This is the fixed base of a table-top robot arm, which houses the waist motor and the connectors. With the origin on the waist axis at the mounting face (x forward, z up, mm), it meets four M8 threads at x and y ±66 and 6 mm pins at (51, 72) and (−51, −72); a separate disc, 155.8 across and 8 thick, rests in it with its underside at z 142, held by six M5 screws from below on a 116 circle at ±25°, ±75° and ±125° and a 4 mm pin at (0, 68); under the disc a 40 mm square motor on a 64 wide bridge hangs at x −50.5 down to z 20, and goes in from above; the shoulder turns with its underside at z 156; and a panel 104 wide and 120 high closes the rear at x −140, on M3 screws at y ±47, z 22 and 124. A 1.5 mm bottom plate lies against the underside at z 8, on M3 screws at (70, 0), (20, ±67), (−75, ±46) and (−128, ±46); a cable bracket with an M5 screw at (−15, −62) and an M4 earth screw at (−100, 39) sit on faces at z 16, also from below. A 3 mm gauge pin passes up through the disc at (−74.5, 0) to zero the waist (J1), and the M6 screw of a stop post, with an 18 mm washer, sits under the disc at (57, 0). It takes 57 N m of tipping and 56 N m of twist indoors, and 1,000 are needed a year.

Tipping of 57 N m over bolts 132 mm apart pulls each M8 by about 220 N, so the shape follows from room and access more than from strength.

Inside, the drum is 149 mm wide, between a 128 mm mouth below and a 104 mm ledge above. A sand core can form that undercut and a steel one could not be drawn out, so the base is an A356 sand casting with 4.5 mm walls.

The ledge is 8 mm thick at the screws. A 156 mm bore from above centres the disc on it, and seats cut on its underside take the screw heads. At the back the ledge is cut away, so that motor and bridge pass when the disc is lowered in. The rim stops at 155 mm, 1 mm under the shoulder.

The feet are 15 mm thick and stand outside the drum, where a key reaches the bolts. A box 108 mm wide runs back from the drum to a milled face with threads for the panel.

The part in build123d (millimetres):

```python
"""Base."""

import math
from collections import namedtuple
from functools import cache
from build123d import *

DRAFT = 1.2  # on cast and moulded walls
STOCK = 1.5  # on cast faces that are machined
LEAD_IN = 0.4
EDGE_BREAK = 0.4  # on edges that a hand meets
PITCH = {2.5: 0.45, 3: 0.5, 4: 0.7, 5: 0.8, 6: 1, 12: 1}
CLEAR = {2.5: 2.9, 3: 3.4, 4: 4.5, 5: 5.5, 6: 6.6, 8: 9}


def polar(radius, angle, centre=(0, 0)):
    return centre[0] + radius * math.cos(math.radians(angle)), centre[1] + radius * math.sin(math.radians(angle))


class Bolts(namedtuple("Bolts", "count m circle start")):
    """A bolt circle."""

    def spots(self, centre=(0, 0)):
        return [polar(self.circle / 2, self.start + 360 * k / self.count, centre) for k in range(self.count)]


Servo = namedtuple("Servo", "watts frame corner stator brake encoder flange spigot shaft reach bolts")
SERVO_80 = Servo(80, 40, 53, 52, 26, 14, 5, 30, 8, 25, Bolts(2, 4, 46, 45))
Belt = namedtuple("Belt", "pitch width small large teeth")
BELTS = dict(J1=Belt(3, 6, 18, 48, 68), J2=Belt(3, 6, 18, 32, 85), J3=Belt(3, 6, 20, 24, 73), J4=Belt(3, 6, 18, 36, 47), J5=Belt(2, 4, 30, 30, 115))
CORD_DEPTH = {2: 0.25, 3: 0.38}
Gap = namedtuple("Gap", "radius depth mouth tip")
TOOTH_GAP = {2: Gap(0.58, 0.78, 1.55, 0.15), 3: Gap(0.9, 1.17, 2.4, 0.25)}  # 2GT and 3GT grooves, with rounded tips


def centres(belt):
    """The distance between the pulleys at which the belt is taut."""
    free = belt.pitch * (belt.teeth - (belt.small + belt.large) / 2)
    step = belt.pitch * (belt.large - belt.small) / math.pi
    return (free + math.sqrt(free**2 - 2 * step**2)) / 4


def pulley_d(pitch, teeth):
    return round(pitch * teeth / math.pi - 2 * CORD_DEPTH[pitch], 2)


J1_ZERO = (-74.5, 0)
ORIGIN = (0, 0)
BASE_HEIGHT, BASE_REAR, BASE_UNDER, BASE_WALL = 155, -140, 8, 4.5
DRUM_R, COLLAR_R, COLLAR_UNDER, BOX_HALF, FOOT_HALF, FOOT_SEAT = 79, 84, 142, 54, 80, 15
BOX_EDGE_R, FOOT_CORNER = 1.5, [(77.5, 71), (69, 79)]  # the edges of the box, and the cut-off corner of a foot
BOX_SIDE = [(-30, 8, 3), (-30, 146, 3), (-88, 137, 10), (-135, 133, 8), (-140, 8, 3)]
FOOT_SIDE = [(77, 0, 3), (77, 15, 3), (46, 29, -9), (29, 27, 7), (-29, 27, 7), (-46, 29, -9), (-77, 15, 3), (-77, 0, 3), (-39, 0, 3), (-32, 3, -3), (32, 3, -3), (39, 0, 3)]
FOOT_BOLTS = [(x, y) for x in (-66, 66) for y in (-66, 66)]  # for four M8 bolts
FOOT_SEATS = [(x, y) for x in (-71, 71) for y in (-87, 87)]  # centres of the seats under their heads
FOOT_PINS = [(51, 72), (-51, -72)]  # 6 H7, for a round and a diamond pin
FOOT_NOTCH = (34, 56)  # ends the front feet square where the seat of the bottom plate runs out
DECK_UNDER = 142
DECK_D = 156
DECK_PIN = (0, 68)
LEDGE_R = 52
LEDGE_UNDER = 134
DECK_SCREW_R, DECK_SCREW_ANGLES = 58, (25, 75, 125, -125, -75, -25)
DECK_SCREWS = [polar(DECK_SCREW_R, angle) for angle in DECK_SCREW_ANGLES]
BOTTOM_SCREWS = [(70, 0), (20, 67), (20, -67), (-75, 46), (-75, -46), (-128, 46), (-128, -46)]
PANEL_SCREWS = [(y, z) for y in (-47, 47) for z in (22, 124)]
PANEL_MIDDLE = 73
BASE_BRACKET, BASE_EARTH, BASE_BOSS_SEAT, BASE_BOSS_TOP = (-15, -62), (-100, 39), 16, 29
J1_MOTOR = (-centres(BELTS["J1"]), 0)
PLATE_EAR = 27
MOTOR_PLATE, MOTOR_PLATE_R = (SERVO_80.frame + 2, 2 * PLATE_EAR + 10), 7
AXES = dict(X=Vector(1, 0, 0), Y=Vector(0, 1, 0), Z=Vector(0, 0, 1))
SLOPE = math.tan(math.radians(DRAFT))


def level(axis, at):
    """The plane across an axis; its u and v are the other two axes in their order."""
    return dict(X=Plane.YZ.offset(at), Y=Plane.XZ.offset(-at), Z=Plane.XY.offset(at))[axis]


def sign(way):
    return 1 if way[0] == "+" else -1


def disc(radius, centre=ORIGIN):
    return [(*centre, radius)]


def oblong(u0, u1, v0, v1, r):
    return [(u1 - r, v0 + r, r), (u1 - r, v1 - r, r), (u0 + r, v1 - r, r), (u0 + r, v0 + r, r)]


def around(centre, size, r):
    return oblong(centre[0] - size[0] / 2, centre[0] + size[0] / 2, centre[1] - size[1] / 2, centre[1] + size[1] / 2, r)


def grown(circles, by):
    return [(u, v, r + by) for u, v, r in circles]


def swung(circles, angle, centre):
    """An outline or a row of spots, turned about its origin and set down at centre."""
    return [(*polar(math.hypot(u, v), math.degrees(math.atan2(v, u)) + angle, centre), *rest) for u, v, *rest in circles]


def corners(circles):
    """For each circle of an outline: centre, radius, the angle at which the outline meets it, and the angle it turns through."""
    normals = []
    for (u0, v0, r0), (u1, v1, r1) in zip(circles, circles[1:] + circles[:1]):
        normals.append(math.degrees(math.atan2(v1 - v0, u1 - u0) - math.acos((r0 - r1) / math.hypot(u1 - u0, v1 - v0))))
    return [((u, v), r, a, (b - a) % 360 if r > 0 else -((a - b) % 360)) for (u, v, r), a, b in zip(circles, normals[-1:] + normals, normals)]


def outline(circles):
    if len(circles) == 1:
        return Face(Wire.make_circle(circles[0][2], Plane(origin=circles[0][:2])))
    arcs = [[polar(r, start + turn * t, centre) for t in (0, 0.5, 1)] for centre, r, start, turn in corners(circles)]
    edges = []
    for arc, following in zip(arcs, arcs[1:] + arcs[:1]):
        edges += [Edge.make_three_point_arc(*arc), Edge.make_line(arc[2], following[0])]
    return Face(Wire(edges))


def prism(axis, circles, start, end):
    return Solid.extrude(level(axis, start) * outline(circles), AXES[axis] * (end - start))


def drafted(axis, circles, start, end, parting=0, slope=SLOPE):
    """A prism that has its full outline at the parting and tapers away from it."""
    stations = sorted({start, end, min(max(parting, min(start, end)), max(start, end))})
    if len(circles) == 1:
        rim = [(circles[0][2] - slope * abs(h - parting), h) for h in stations]
        return turned(axis, [(0, stations[0]), *rim, (0, stations[-1])], circles[0][:2])
    return Solid.make_loft([(level(axis, h) * outline(grown(circles, -slope * abs(h - parting)))).outer_wire() for h in stations], ruled=True)


def turned(axis, profile, centre=ORIGIN):
    """A profile of (radius, height) revolved about a line along the axis."""
    points = [level(axis, h).from_local_coords((centre[0], centre[1] - r)) for r, h in profile]
    return Solid.revolve(Face(Wire.make_polygon(points)), 360, Axis(level(axis, 0).from_local_coords(centre), AXES[axis]))


def tube(bore, d, start, end, axis="Z", centre=ORIGIN):
    return turned(axis, [(bore / 2, start), (d / 2, start), (d / 2, end), (bore / 2, end)], centre)


def softened(solid, axis, radius, ends=(0, -1)):
    """The solid with the edges of its end faces rounded."""
    faces = solid.faces().sort_by(Axis((0, 0, 0), AXES[axis]))
    return solid.fillet(radius, [edge for end in ends for edge in faces[end].edges()])


Flat = namedtuple("Flat", "name way top floor u0 u1 v0 v1")
Pocket = namedtuple("Pocket", "name way top floor circles rim_only", defaults=(False,))
Bore = namedtuple("Bore", "name way top floor spots d cored mouth", defaults=(0, None))  # one with a mouth is a fit, with a lead-in there
Spigot = namedtuple("Spigot", "name way top floor spot d clear")
Groove = namedtuple("Groove", "name way top floor spot radius width start end")
Gland = namedtuple("Gland", "name way top floor spot d width")  # a ring groove in a face, d across its outer wall
BackFace = namedtuple("BackFace", "name way top floor spots d entry")  # cut by a disc cutter that comes from entry times each spot
Recess = namedtuple("Recess", "name way top floor spots d")  # a groove inside a bore
Break = namedtuple("Break", "name way top floor circles within")  # a chamfer round the face at top, or only within some outlines
Teeth = namedtuple("Teeth", "name way top floor pitch count")
Drill = namedtuple("Drill", "name way top floor spots d")
Ream = namedtuple("Ream", "name way top floor spots d")
Tap = namedtuple("Tap", "name way top floor spots d")


def toothed(pitch, count):
    """The outline of a timing pulley: a tip, a groove and a tip for each gap."""
    gap, rim = TOOTH_GAP[pitch], pulley_d(pitch, count) / 2
    lip = math.degrees(gap.mouth / 2 / (rim - gap.tip))
    form = [(*polar(rim - gap.tip, -lip), gap.tip), (rim - gap.depth + gap.radius, 0, -gap.radius), (*polar(rim - gap.tip, lip), gap.tip)]
    return [circle for k in range(count) for circle in swung(form, 360 * k / count, ORIGIN)]


def hole_depth(cut):
    """How far the drill's full diameter goes past the floor."""
    return {Drill: 0, Ream: 1, Tap: 2.5 * PITCH.get(cut.d, 0)}[type(cut)]


def drill_d(cut):
    return {Drill: cut.d, Ream: round(cut.d - 0.2, 1), Tap: cut.d - PITCH.get(cut.d, 0)}[type(cut)]


def removed(cut):
    """The solids that a machined feature takes away."""
    axis, out, top, floor = cut.way[1], sign(cut.way), cut.top, cut.floor
    if isinstance(cut, Flat):
        rim = Wire.make_polygon([(cut.u0, cut.v0), (cut.u1, cut.v0), (cut.u1, cut.v1), (cut.u0, cut.v1)])
        return [Solid.extrude(level(axis, floor) * Face(rim), AXES[axis] * (top - floor))]
    if isinstance(cut, Pocket):
        return [prism(axis, cut.circles, floor, top)]
    if isinstance(cut, Break):
        end = top + math.copysign(1, floor - top)
        rim = prism(axis, grown(cut.circles, 1), top, end) - drafted(axis, grown(cut.circles, 1 - EDGE_BREAK), top, end, end, 1)
        return [rim & prism(axis, stretch, top - 2, top + 2) for stretch in cut.within] or [rim]
    if isinstance(cut, Teeth):
        return [prism(axis, disc(pulley_d(cut.pitch, cut.count) / 2 + 1), floor, top) - prism(axis, toothed(cut.pitch, cut.count), floor, top)]
    if isinstance(cut, Groove):
        arc = [[polar(cut.radius + side * cut.width / 2, a, cut.spot) for a in (cut.start, (cut.start + cut.end) / 2, cut.end)] for side in (1, -1)]
        tips = [polar(cut.width / 2, a + turn, polar(cut.radius, a, cut.spot)) for a, turn in ((cut.start, -90), (cut.end, 90))]
        rim = Wire([Edge.make_three_point_arc(*p) for p in (arc[0], (arc[0][2], tips[1], arc[1][2]), arc[1][::-1], (arc[1][0], tips[0], arc[0][0]))])
        return [Solid.extrude(level(axis, floor) * Face(rim), AXES[axis] * (top - floor))]
    r = cut.d / 2
    if isinstance(cut, (BackFace, Recess)):
        return [prism(axis, disc(r, spot), floor, top) for spot in cut.spots]
    if isinstance(cut, Gland):
        return [tube(cut.d - 2 * cut.width, cut.d, floor, top, axis, cut.spot)]
    if isinstance(cut, Spigot):
        return [turned(axis, [(r, floor), (cut.clear / 2, floor), (cut.clear / 2, top), (r - LEAD_IN, top), (r, top - out * LEAD_IN)], cut.spot)]
    if isinstance(cut, Bore):
        profile = [(0, floor), (r, floor), (r, top), (0, top)]
        if cut.mouth is not None:
            profile = [(0, floor), (r, floor), (r, cut.mouth - out * LEAD_IN), (r + LEAD_IN, cut.mouth), (0, cut.mouth)]
    else:
        core, end = drill_d(cut) / 2, floor - out * hole_depth(cut)
        step = [(core, end), (core, floor)] if core < r else []
        profile = [(0, end - out * core * math.tan(math.radians(20))), *step, (r, floor), (r, top), (0, top)]
    return [turned(axis, profile, spot) for spot in cut.spots]


def edge_break(name, way, face, circles, within=(), behind=False):
    """A face that lies behind looks away from the spindle."""
    return Break(f"edge of {name}", way, face, face + sign(way) * (EDGE_BREAK if behind else -EDGE_BREAK), circles, within)


def machine(cuts):
    for cut in cuts:
        add(removed(cut), mode=Mode.SUBTRACT)


def keyhole(radius, rear, half, r=10):
    """The plan of the base's drum and rear box."""
    neck = -math.sqrt((radius + r + 0.5) ** 2 - (half + r) ** 2)
    return [(0, 0, radius), (neck, half + r, -r), (rear + r, half - r, r), (rear + r, r - half, r), (neck, -half - r, -r)]


@cache
def base_form():
    with BuildPart() as form:
        add(softened(drafted("Y", FOOT_SIDE, -FOOT_HALF, FOOT_HALF), "Y", 1))
        add(prism("Z", disc(106), -10, 50), mode=Mode.INTERSECT)
        drum = turned("Z", [(0, 0), (DRUM_R, 0), (DRUM_R, COLLAR_UNDER - 4), (COLLAR_R, COLLAR_UNDER), (COLLAR_R, 170), (0, 170)])
        add(drum & drafted("Y", oblong(-100, 100, BASE_UNDER - 3, BASE_HEIGHT + 3, 5), -90, 90))
        add(softened(drafted("Y", BOX_SIDE, -BOX_HALF, BOX_HALF), "Y", BOX_EDGE_R))
    return form.part


@cache
def base_core():
    inside, half = DRUM_R - BASE_WALL, BOX_HALF - BASE_WALL
    with BuildPart() as core:
        add(turned("Z", [(0, -5), (64, -5), (64, 16), (inside, 21), (inside, 124), (66, LEDGE_UNDER - 2), (LEDGE_R, LEDGE_UNDER - STOCK), (LEDGE_R, 144), (66, 144), (76, 146), (76, 160), (0, 160)]))
        # The ledge is open at the back for the J1 motor and the gauge pin, and in front for the screw of the stop post.
        add([prism("Z", gap, 120, 150) for gap in (grown(around(J1_MOTOR, MOTOR_PLATE, MOTOR_PLATE_R), 1.2), oblong(J1_ZERO[0] - 4, -60, -8, 8, 4), oblong(30, 69, -12, 12, 10))])
        add(softened(prism("Y", oblong(BASE_REAR + 9, -40, 17, 134, 6), -half, half), "Y", 4))
        add(prism("Z", oblong(BASE_REAR + 16, -30, -42, 42, 8), -5, 25))
        add(prism("X", oblong(-42, 42, 21, 126, 8), BASE_REAR - 5, BASE_REAR + 15))
        bosses = oblong(BASE_BRACKET[0] - 11, BASE_BRACKET[0] + 11, -90, BASE_BRACKET[1] + 8, 6), oblong(BASE_EARTH[0] - 10, BASE_EARTH[0] + 10, BASE_EARTH[1] - 6, 90, 6)
        add([softened(prism("Z", boss, -5, BASE_BOSS_TOP), "Z", 3, [-1]) for boss in bosses], mode=Mode.SUBTRACT)
    return core.part


FOOT_FRONT = [(x, y, 1) for x, y in (*[(x, -y) for x, y in FOOT_CORNER[::-1]], (FOOT_HALF - 1, 0), *FOOT_CORNER)]
FOOT_PLAN = FOOT_FRONT + swung(FOOT_FRONT, 180, ORIGIN)
PANEL_CORNER = [(BASE_REAR + BOX_EDGE_R, BOX_HALF - BOX_EDGE_R, -BOX_EDGE_R), (BASE_REAR + BOX_EDGE_R, BOX_HALF + 11, 10.5), (BASE_REAR - 12.5, BOX_HALF + 11, 10.5)]
PANEL_ROOM = PANEL_CORNER + [(x, -y, r) for x, y, r in PANEL_CORNER[::-1]]
BASE_CUTS = [  # seats and holes
    Drill("M8 bolt holes", "-Z", -3, 22, FOOT_BOLTS, CLEAR[8]),
    Flat("feet", "-Z", -4, 0, -82, 82, -82, 82),
    Pocket("seat of the bottom plate", "-Z", 0, BASE_UNDER, keyhole(81, BASE_REAR - 15, 60, 12)),
    Pocket("notch between the front feet", "-Z", 0, BASE_UNDER, around((FOOT_HALF, 0), FOOT_NOTCH, 12)),
    BackFace("seats of the bolt heads", "-Z", FOOT_SEAT, FOOT_SEAT + 8, FOOT_SEATS, 60, 1.3),
    Ream("locating holes", "-Z", 0, 9, FOOT_PINS, 6),
    Tap("bottom plate", "-Z", BASE_UNDER, BASE_UNDER + 7, BOTTOM_SCREWS, 3),
    Pocket("bracket seat", "-Z", BASE_UNDER, BASE_BOSS_SEAT, around((BASE_BRACKET[0], BASE_BRACKET[1] + 5), (15, 25), 6.5)),
    Tap("bracket", "-Z", BASE_BOSS_SEAT, BASE_BOSS_SEAT + 8, [BASE_BRACKET], 5),
    Pocket("earth seat", "-Z", BASE_UNDER, BASE_BOSS_SEAT, around((BASE_EARTH[0], BASE_EARTH[1] - 5), (14, 23), 6.5)),
    Tap("earth", "-Z", BASE_BOSS_SEAT, BASE_BOSS_SEAT + 7, [BASE_EARTH], 4),
    Flat("collar", "+Z", BASE_HEIGHT + 4, BASE_HEIGHT, -86, 86, -86, 86),
    Bore("seat of the deck", "+Z", BASE_HEIGHT, DECK_UNDER, [ORIGIN], DECK_D, 2 * LEDGE_R, BASE_HEIGHT),
    BackFace("seats of the deck screws", "+Z", LEDGE_UNDER, LEDGE_UNDER - 4, [polar(DECK_SCREW_R - 14, angle) for angle in DECK_SCREW_ANGLES], 40, 0.6),
    Drill("deck screws", "+Z", DECK_UNDER, LEDGE_UNDER - 1, DECK_SCREWS, CLEAR[5]),
    Ream("deck pin", "+Z", DECK_UNDER, DECK_UNDER - 7, [DECK_PIN], 4),
    edge_break("the collar", "+Z", BASE_HEIGHT, disc(COLLAR_R)),
    *[Pocket("panel face and its round edges", way, top, PANEL_MIDDLE, PANEL_ROOM, rim_only=True) for way, top in (("+Z", 143), ("-Z", 4))],
    edge_break("the feet", "-Z", 0, FOOT_PLAN),
    edge_break("the box", "-Z", BASE_UNDER, oblong(BASE_REAR, 0, -BOX_HALF, BOX_HALF, BOX_EDGE_R), [oblong(BASE_REAR - 5, -FOOT_HALF, -FOOT_HALF, FOOT_HALF, 1)]),
    edge_break("the bolt seats", "-Z", FOOT_SEAT, FOOT_PLAN, [around(spot, (46, 48), 1) for spot in FOOT_SEATS], behind=True),
    Tap("panel", "-X", BASE_REAR, BASE_REAR + 7, PANEL_SCREWS, 3),
]

with BuildPart() as base:
    add(base_form())
    add(base_core(), mode=Mode.SUBTRACT)
    machine(BASE_CUTS)

result = base.part
```
